A welding gantry's legs and girder are closed boxes with 10 mm walls, and diagonal braces are bolted between them at 45 degrees. We need the seat on the box wall that takes one brace end: a flange 360 × 300 mm and 25 mm thick, with four 18 mm holes for M16 × 45 bolts, 260 mm apart along its length and 252 mm across, centred on the flange. Each brace pushes or pulls with up to 30 kN along its axis, nobody can reach the back of the wall, and 160 seats are needed a year.

With no access behind the wall, the bolts need threads on the outside, and a 10 mm wall gives an M16 too few. I weld on a laser-cut S235 plate, 25 mm thick, with four tapped M16 holes on 260 × 252. The bolts pass 25 mm of flange and enter 20 mm, so they end 5 mm short of the wall and it stays undrilled.

A 30 kN pull at 45 degrees lifts the seat with 21 kN. That is 5.3 kN for each bolt, or 34 MPa on 157 mm².

The outline copies the flange at 360 × 300, so the whole face bears and the weld runs round the outside, clear of the joint. Corners have a 10 mm radius, and the outline is broken by 0.4 mm because hands meet it. A 30 mm hole is cut in the middle.

The part in CadQuery (millimetres):

```python
"""Brace pad."""

import cadquery as cq

EDGE_BREAK = 0.4
BRACE_PLATE_L, BRACE_PLATE_W, BRACE_PLATE_T = 360, 300, 25

d = 16

plate = (
    cq.Workplane("XY")
    .box(BRACE_PLATE_L, BRACE_PLATE_W, BRACE_PLATE_T, centered=(True, True, False))
    .edges("|Z")
    .fillet(10)
    # Breaks the cut edges round the top and bottom faces.
    .faces("|Z")
    .edges()
    .chamfer(EDGE_BREAK)
    .faces(">Z")
    .workplane(origin=(0, 0, 0))
    .hole(30)
    .rarray(BRACE_PLATE_L - 100, BRACE_PLATE_W - 48, 2, 2)
    .hole(d)
)

result = plate
```
